- It sits at the lower end of a small lead screw and passes the screw's upward pull into a ball bearing, so that the gearbox above is spared.
- Datum: the underside of the bearing, on the screw's axis.
- Screw: M4 x 0.7, its tip 3 mm below the datum. The tip has a screwdriver slot, which must stay reachable.
- Bearing: 4 x 8 x 3 mm. The inner ring is 5.28 mm across, and the fixed outer ring starts just outside it. Only the inner ring may be touched. Its bore has a 0.3 mm bevel.
- Room: 3.5 mm of height in an open bay. A 6 mm box spanner comes from below.
- Pull: 60 N in use, 110 N at most.
- Must stay where it is set, yet come off for service.
- Two a year.

The spanner fixes the outside, so the collar starts as 6 mm hexagon brass bar. It is turned, tapped M4 and parted off in one chucking, which keeps its bearing face square to the thread.

A plain hexagon is 6.9 mm across its corners and would rub on the outer ring. A shoulder, 5.2 mm across and 0.4 mm high, therefore touches the inner ring alone. Inside the ring's bevel the contact is 4.6 mm², and 110 / 4.6 = 24 MPa, which brass bears well.

The height of 3 mm gives four turns of thread and ends flush with the screw's tip. It is tapped right through, so a screwdriver can hold the slot through the spanner. Removable threadlocker keeps the setting.

CAD program (CadQuery, mm):

```python
"""Thrust collar."""

import math

import cadquery as cq

LEAD_D = 4
COLLAR = (6, 5.2, 3)


def collar_outside():
    """From its shoulder, which bears on the inner ring alone at z = 0, out past the corners of its hexagon (radius, z)."""
    flats, shoulder, _ = COLLAR
    return [(shoulder / 2, 0), (shoulder / 2, -0.4), (0.6 * flats, -0.4)]


# Screwed onto the lead screw's end with a 6 mm box spanner, it keeps the screw's upward pull out of the gearbox
flats, _, height = COLLAR
outside = (
    cq.Workplane("XZ")
    .polyline([*collar_outside(), (collar_outside()[-1][0], 0)])
    .close()
    .revolve(360, (0, 0), (0, 1))
)
result = (
    cq.Workplane("XY")
    .polygon(6, flats / math.cos(math.pi / 6))
    .extrude(-height)
    .cut(outside)
    .faces(">Z")
    .workplane(origin=(0, 0, 0))
    .hole(LEAD_D)
)
```
